You're designing the spacer between the two perforated plates of a washable tube rack. It also has to clamp the lower plate to the post beneath it. There are seven in a rack and 5,600 a year.

Put the datum on the lower plate's top face. That plate is 3 thick with a 5.3 hole, and the post under it has an M5 thread, 11.5 deep. The upper plate's underside must sit at 29.5. A headed M5 plastic screw comes down through it and reaches 10 mm into your part. Keep within 5.1 mm of the axis, where the nearest tube passes. The rack may be lifted full by its top plate, which pulls with up to 17 N on one spacer. Everything is assembled by hand and sees dilute acid.

If the spacer itself carries the lower thread, one turn by hand fixes the plate and the post together and saves a separate stud. So it is turned from polypropylene rod, with a male M5 end below and a tapped hole above.

The body is 9 across and 29.5 long. Its shoulder bears on the plate with 1.85 mm all round the 5.3 hole.

The stud is 13 long: 3 through the plate and 10 in the post below, which is 1.5 short of that thread's end. Under the shoulder a relief, 1.3 long and 3.8 across, lets the shoulder seat flat. It lies inside the plate's thickness and is the weakest section, at 17 / 11.3 = 1.5 MPa, which is low for polypropylene.

The top hole is M5, 11.5 deep for a screw of 10, so the upper plate is clamped before the screw bottoms.

The model, in build123d:

```python
"""Upper post."""

from collections import namedtuple
from math import radians, tan
from build123d import *

POST_D = 9
POST_L = 29.5
POST_M = 5
STUD_L = 13
STUD_RELIEF = 1.3
POST_TAP = 11.5
PITCH = {2.5: 0.45, 3: 0.5, 4: 0.7, 5: 0.8}
RIGHT = (1, 0, 0)
BACK = (0, 1, 0)
DOWN = (0, 0, -1)
LOW = (Align.CENTER, Align.CENTER, Align.MIN)
CUT = Mode.SUBTRACT
LEAD_IN = 0.4
Hole = namedtuple("Hole", "kind at way d depth through sunk", defaults=[0, False, 0])


def slope(angle):
    return tan(radians(angle))


def facing(at, way, across=None):
    """A place at a point, with its z axis along a direction."""
    return Location(Plane(at, x_dir=across or (BACK if abs(way[0]) > 0.9 else RIGHT), z_dir=way))


def pegs(points, way, d, length, draft=0, mode=Mode.ADD):
    """Round bosses or holes from each point along a direction; a positive draft widens them."""
    with Locations(*[facing(p, way) for p in points]):
        if draft:
            Cone(d / 2, d / 2 + length * slope(draft), length, align=LOW, mode=mode)
        else:
            Cylinder(d / 2, length, align=LOW, mode=mode)


def turned(outline, mode=Mode.ADD):
    """A body of revolution about z, from its (radius, z) outline."""
    with BuildSketch(Plane.XZ) as section:
        Polygon(*outline, align=None)
    revolve(section.sketch, Axis.Z, mode=mode)


def pilot(hole):
    """The drill that goes first, and how deep its full diameter goes."""
    if hole.kind == "tap":
        return round(hole.d - PITCH[hole.d], 2), hole.depth + (3 + hole.through) * PITCH[hole.d]
    if hole.kind == "ream":
        return round(hole.d - (0.2 if hole.d <= 13 else 0.5), 1), hole.depth + 1.5
    return hole.d, hole.depth + 0.3 * hole.through


def drill(holes):
    """Cuts a table of holes. Fits get a lead-in, and blind drilled holes end in the drill's point."""
    for hole in holes:
        if hole.kind != "lead":
            pegs([hole.at], hole.way, hole.d, hole.depth, mode=CUT)
        if hole.kind in ("ream", "seat", "lead"):
            pegs([hole.at], hole.way, hole.d + 2 * LEAD_IN, LEAD_IN, -45, CUT)
        if hole.sunk:
            pegs([Vector(hole.at) - Vector(hole.way) * 0.2], hole.way, hole.sunk + 0.4, (hole.sunk - hole.d) / 2 + 0.3, -45, CUT)
        if hole.through or hole.kind in ("seat", "pocket", "lead"):
            continue
        d, depth = pilot(hole)
        pegs([hole.at], hole.way, d, depth, mode=CUT)
        with Locations(facing(Vector(hole.at) + Vector(hole.way) * depth, hole.way)):
            Cone(d / 2, 0, d / 2 * slope(31), align=LOW, mode=CUT)


POST_TOP = Hole("tap", (0, 0, POST_L), DOWN, POST_M, POST_TAP)


def stud_outline():
    """A threaded end below z = 0, with its relief."""
    r, length = POST_M / 2, STUD_L
    return [(0, -length), (r - 0.6, -length), (r, 0.6 - length), (r, -STUD_RELIEF), (r - 0.6, -STUD_RELIEF), (r - 0.6, 0)]


with BuildPart() as post:
    turned([*stud_outline(), (POST_D / 2, 0), (POST_D / 2, POST_L), (0, POST_L)])
    drill([POST_TOP])

result = post.part
```
